A wheelchair's touch screen, 3 kg with its cradle, tilts between two uprights, and each upright needs an arm that holds one end of the tilt axis. The upright is a 20 mm square steel tube leaning back by 15 degrees; from the middle of its top end the axis lies 86 mm up and 21 mm ahead, and the cradle's side stands 1 mm inside the plane of the upright's outer face, with a friction washer 34 mm across and 1 mm thick between, clamped by an M6 screw. The rider may push with 50 N on the screen's top edge, 195 mm above the axis, and four arms are needed a year, joined to the uprights for good.

The washer fills the gap up to the plane of the upright's outer face, so a flat plate welded onto that face lands in the right place with no bend or spacer. The same plate serves left and right.

I cut it by laser from 3 mm S235, which welds easily to the tube. Its upper end is a disc of 34 mm round a 6.6 mm hole, so the washer is backed right to its edge and grips with its full radius. From there it narrows toward the weld, where two 7 mm radii follow the lean of the tube. At the rear they leave 3 mm of the tube for a seam along the plate's edge. In front the edge slants, and that room shrinks to nothing within the lowest 12 mm; above that the edge runs out past the tube, by 13 mm at the tube's top, and the seam goes into the corner between the tube's front face and the plate's inner face.

At the upright's top the plate is about 27 mm wide. Half the rider's push, 25 N at 281 mm, makes 7 Nm there, or 20 MPa. Across its thickness the plate is springy, which lets the M6 screw draw it onto the washer.

The part in build123d (millimetres):

```python
"""Screen cheek, seen from the side: x points to the rear, y up and z through the plate.

The middle of the upright's top end lies at (-250.6, 355.8), not at the origin.
"""

from math import acos, atan2, cos, degrees, hypot, radians, sin
from build123d import *

CLEAR = {3: 3.4, 4: 4.5, 5: 5.5, 6: 6.6, 8: 9}


def polar(r, angle, centre=(0, 0)):
    return (centre[0] + r * cos(radians(angle)), centre[1] + r * sin(radians(angle)))


SCREEN_AT = (-231, 413)
SCREEN_TILT = 29
CRADLE_T = 3
CRADLE_KNOB = (45, 21)


def belt(*circles):
    """The face that a belt round these circles (x, y, radius) encloses; they are listed anticlockwise."""
    touch = []
    for a, b in zip(circles, (*circles[1:], circles[0])):
        touch.append(degrees(atan2(b[1] - a[1], b[0] - a[0]) - acos((a[2] - b[2]) / hypot(b[0] - a[0], b[1] - a[1]))))
    edges = []
    for k, (a, b) in enumerate(zip(circles, (*circles[1:], circles[0]))):
        turn = (touch[k] - touch[k - 1]) % 360
        edges.append(Edge.make_three_point_arc(*(polar(a[2], touch[k - 1] + turn * f, a) for f in (0, 0.5, 1))))
        edges.append(Edge.make_line(polar(a[2], touch[k], a), polar(b[2], touch[k], b)))
    return Face(Wire(edges))


SCREEN_KNOB = polar(CRADLE_KNOB[1], 180 + SCREEN_TILT, polar(CRADLE_KNOB[0], 90 + SCREEN_TILT, SCREEN_AT))

with BuildPart() as cheek:
    with BuildSketch():
        add(belt((-259, 324, 7), (-252, 350, 7), (*SCREEN_KNOB, 17)))
        with Locations(SCREEN_KNOB):
            Circle(CLEAR[6] / 2, mode=Mode.SUBTRACT)
    extrude(amount=CRADLE_T)

result = cheek.part
```
